A small camera watches a meter's display from a cart in a radiation lab. It hangs on a bought jointed arm, and this part holds the arm up. At the bottom it stands in a foot with a 20.1 mm bore, 52 mm deep, open to the base it stands on. A hand knob with a brass tip clamps it 42 mm above that base, and users turn it to aim the camera.

The arm ends in an M12 stud, 12 mm long, pointing down. From there it rises 263 mm and reaches 300 mm sideways. The camera's mount should be about 1,010 mm above the base. Camera and arm weigh 0.3 kg each. The picture must stay steady enough to read digits after the cart stops. We build six a year.

The arm supplies 263 mm of the 1,010 mm, so the pole is 750 mm long. It must turn and clamp in a 20.1 mm bore, which calls for a plain round bar of 20 mm. Drawn 6061 comes at that size, so only the ends need work on the lathe: both are faced and chamfered, and the top is tapped.

The M12 thread is 16 mm deep for the 12 mm stud, so the arm seats on the pole's end face and not on the thread's end.

The camera at about 330 mm and the arm at half its reach give 1.4 N m. Over the 698 mm above the foot the top bends 1,400 x 698² / (2 x 70,000 x 7,850) = 0.6 mm. That is a fixed lean, which aiming takes out. How fast the swing dies after a stop depends mostly on the arm's joints and is to be tested.

The model, in build123d:

```python
"""Pole."""

from build123d import *

POLE_D = 20
POLE_L = 750
PITCH = {3: 0.5, 4: 0.7, 5: 0.8, 6: 1, 8: 1.25, 10: 1.5, 12: 1.75}
LEAD_IN = 0.5
X, Y, Z = Vector(1, 0, 0), Vector(0, 1, 0), Vector(0, 0, 1)
UNDER = (Align.CENTER, Align.CENTER, Align.MAX)


def at(point, way=Z, along=None):
    """A place whose z points along way and whose x points along the other direction."""
    return Location(Plane(origin=point, z_dir=way, x_dir=along if along is not None else Y if abs(Vector(way).X) > 0.9 else X))


def holes(d, depth, points, way=Z):
    """Round holes in a face that looks along way."""
    with Locations(*[at(p, way) for p in points]):
        Cylinder(d / 2, depth, align=UNDER, mode=Mode.SUBTRACT)


def blind_taps(d, depth, points, way=Z):
    """Tapped holes, drilled three pitches deeper than the thread."""
    holes(d, depth, points, way)
    holes(round(d - PITCH[d], 1), depth + 3 * PITCH[d], points, way)


def shape_of(corners, plane=Plane.XY):
    """A face through corners (x, y) or (x, y, radius)."""
    turn = sum(a[0] * b[1] - b[0] * a[1] for a, b in zip(corners, corners[1:] + corners[:1]))
    with BuildSketch(plane, mode=Mode.PRIVATE) as sketch:
        Polygon(*[c[:2] for c in corners[::1 if turn > 0 else -1]], align=None)
        for x, y, r in (c for c in corners if len(c) == 3):
            fillet(sketch.vertices().sort_by_distance((x, y, 0))[0], r)
    return sketch.sketch


def turned(profile):
    """A round body about z from its half section (radius, z)."""
    revolve(shape_of(profile, Plane.XZ).faces(), axis=Axis.Z)


def round_bar(d, length):
    turned([(0, 0), (d / 2 - LEAD_IN, 0), (d / 2, LEAD_IN), (d / 2, length - LEAD_IN), (d / 2 - LEAD_IN, length), (0, length)])


with BuildPart() as pole:
    round_bar(POLE_D, POLE_L)
    blind_taps(12, 16, [(0, 0, POLE_L)])

result = pole.part
```
